A mist cannon tilts on two ball bearings, each lying in an open half-seat on top of a yoke's prong. Design the cap that closes the seat. One design serves both sides; two a year.

Datum: the bearing's axis and the prong's outer face. The prong is 17 mm thick and 50 mm deep, and ends flat at the axis. The bearing is 22 mm across and 7 mm wide, and starts 8.5 mm in from the outer face. Outside it sits a bolt head, 13 mm across and 8 long, that turns with the cannon. Inside it a 12 mm sleeve leads to the cannon.

A flat cover, 48 wide and 88 high with round ends, lies on the outer face, centred 3 mm above the axis. It is screwed to the prong below. Above, it offers M3 screws 32 mm over the axis and 14 mm to either side. A tilt actuator can push the bearing up with 64 N. Everything gets wet.

The cap holds the bearing down and sideways, and only the cover can tie it to the prong. It starts as a half disc of 25 mm radius and 17 mm thick, which continues the prong's outline.

The seat is 22 mm across and 7.2 mm wide, so the bearing is located with 0.2 mm of play. On both sides the bore drops to 19 mm. These shoulders hold the outer ring, and still leave 3 mm round the turning bolt head.

The cover's upper screws lie beyond the half disc. So a tongue 6 mm thick rises behind the cover, to 47 mm above the axis, with two holes for M3 inserts. The 64 N goes through these two screws into the cover and down to the prong, 32 N each.

It is a PLA print, laid on its outer face. That gives a flat seat for the cover, and the layers run along the upward pull.

CAD program (CadQuery, mm):

```python
"""Trunnion cap. x points outward and z up, from an origin on the yoke: the bearing's axis runs along x at y = 25, z = 167, in the middle of the prong's depth, and the prong's outer face is x = 135."""

import cadquery as cq

INSERT_LONG = {3: 5, 4: 5}  # heat-set inserts, in holes of d + 1
BEARING_D = 22
BEARING_W = 7
YOKE_D = 50
YOKE_X = 118
PRONG_X = 135
TRUNNION_UP = 167
COVER_W = 48
COVER_H = 88
COVER_UP = 170
COVER_SCREW_GRID = (28, 58)
TRUNNION_BEARING_X = 119.5


def across(x, z):
    """A workplane across the yoke's middle: its z points outward, its y up."""
    return cq.Workplane("YZ", origin=(x, YOKE_D / 2, z))


def trunnion_seat():
    """The split seat of the trunnion's bearing, to be cut from a part"""
    bore = across(PRONG_X, TRUNNION_UP).circle((BEARING_D - 3) / 2).extrude(YOKE_X - PRONG_X)
    pocket = (
        across(TRUNNION_BEARING_X + BEARING_W + 0.1, TRUNNION_UP)
        .circle(BEARING_D / 2)
        .extrude(-(BEARING_W + 0.2))
    )
    return bore.union(pocket)


cover_pad = across(PRONG_X, COVER_UP).slot2D(COVER_H, COVER_W, 90).extrude(-INSERT_LONG[3] - 1)
upper_half = cq.Workplane("XY", origin=(PRONG_X, YOKE_D / 2, TRUNNION_UP)).box(
    2 * COVER_H, 2 * COVER_H, 2 * COVER_H, centered=(True, True, False)
)
cover_screws = (
    across(PRONG_X, COVER_UP + COVER_SCREW_GRID[1] / 2)
    .rarray(COVER_SCREW_GRID[0], 1, 2, 1)
    .circle(4 / 2)
    .extrude(-INSERT_LONG[3] - 1)
)

cap = (
    across(PRONG_X, TRUNNION_UP)
    .circle(YOKE_D / 2)
    .extrude(YOKE_X - PRONG_X)
    .union(cover_pad)
    .intersect(upper_half)
    .cut(trunnion_seat())
    .cut(cover_screws)
)

result = cap
```
